Two limit switches tell a band saw when its head has reached the top or the bottom of its travel. They need a post on the mild steel deck. We build 400 saws a year, with one post each.

Origin: on the deck's top; x to the right seen from behind, y forwards, z up.

- Upper switch: its back lies in the plane y = 0, and its front faces the rear. M4 screws at x = -15, z = 267 and 287. Its body covers x = -21 to 37 and z = 261.5 to 292.5. A dog on the head pushes its plunger sideways.
- Lower switch: its back lies in the plane y = 40, and its front faces forwards. M4 screws at x = -10 and 10, z = 269. A striker presses it from above.

The plungers push back only lightly, but somebody may lean on the top with 200 N. The switching points must not shift afterwards. Coolant and chips fall here; a separate plate will close the post's upper end.

The switches sit back to back, 40 mm apart, so a 60 x 40 mm rectangular tube offers both seats without a bracket. It is S235 with a 4 mm wall, sawn 295 mm long and welded to the deck.

Between its 6 mm corner radii the 60 mm width is flat from x = -24 to 24, and so backs the upper switch over 45 of its 58 mm. The tube ends 2.5 mm above that switch, so the whole height of its body has support.

Nobody can hold a nut inside a closed tube. The four M4 holes are therefore threaded in the wall, whose 4 mm give more than five turns. They are tapped after welding, and the threads are masked when the base is painted.

Leaning on the top in the weaker direction gives 200 N x 295 / 8,400 mm³ = 7.0 MPa at the deck. The top moves by 200 x 295³ / (3 x 210,000 x 168,000) = 0.05 mm and springs back, so the switching points stay where they were set.

The part in CadQuery (millimetres):

```python
"""Switch post."""

import cadquery as cq

BOX_TUBE_R = 2  # inside corners
DECK_Z = 425
POST_X = 331
POST_W = 60
POST_D = 40
POST_WALL = 4
POST_TOP = 720
UPPER_SWITCH_X = 316
UPPER_SWITCH_Z = 702
LOWER_SWITCH_Z = 694
SWITCH_HOLES = 20

# (x, z) on the front and back walls
UPPER_SWITCH_SCREWS = [(UPPER_SWITCH_X - POST_X, UPPER_SWITCH_Z - DECK_Z + s * SWITCH_HOLES / 2) for s in (-1, 1)]
LOWER_SWITCH_SCREWS = [(s * SWITCH_HOLES / 2, LOWER_SWITCH_Z - DECK_Z) for s in (-1, 1)]

t = POST_WALL
height = POST_TOP - DECK_Z

bore = (
    cq.Workplane("XY", origin=(0, t, 0))
    .box(POST_W - 2 * t, POST_D - 2 * t, height, centered=(True, False, False))
    .edges("|Z")
    .fillet(BOX_TUBE_R)
)
post = (
    cq.Workplane("XY")
    .box(POST_W, POST_D, height, centered=(True, False, False))
    .edges("|Z")
    .fillet(t + BOX_TUBE_R)
    .cut(bore)
)

upper_holes = cq.Workplane("XZ").pushPoints(UPPER_SWITCH_SCREWS).circle(4 / 2).extrude(-t)
lower_holes = cq.Workplane("XZ", origin=(0, POST_D, 0)).pushPoints(LOWER_SWITCH_SCREWS).circle(4 / 2).extrude(t)

result = post.cut(upper_holes).cut(lower_holes)
```
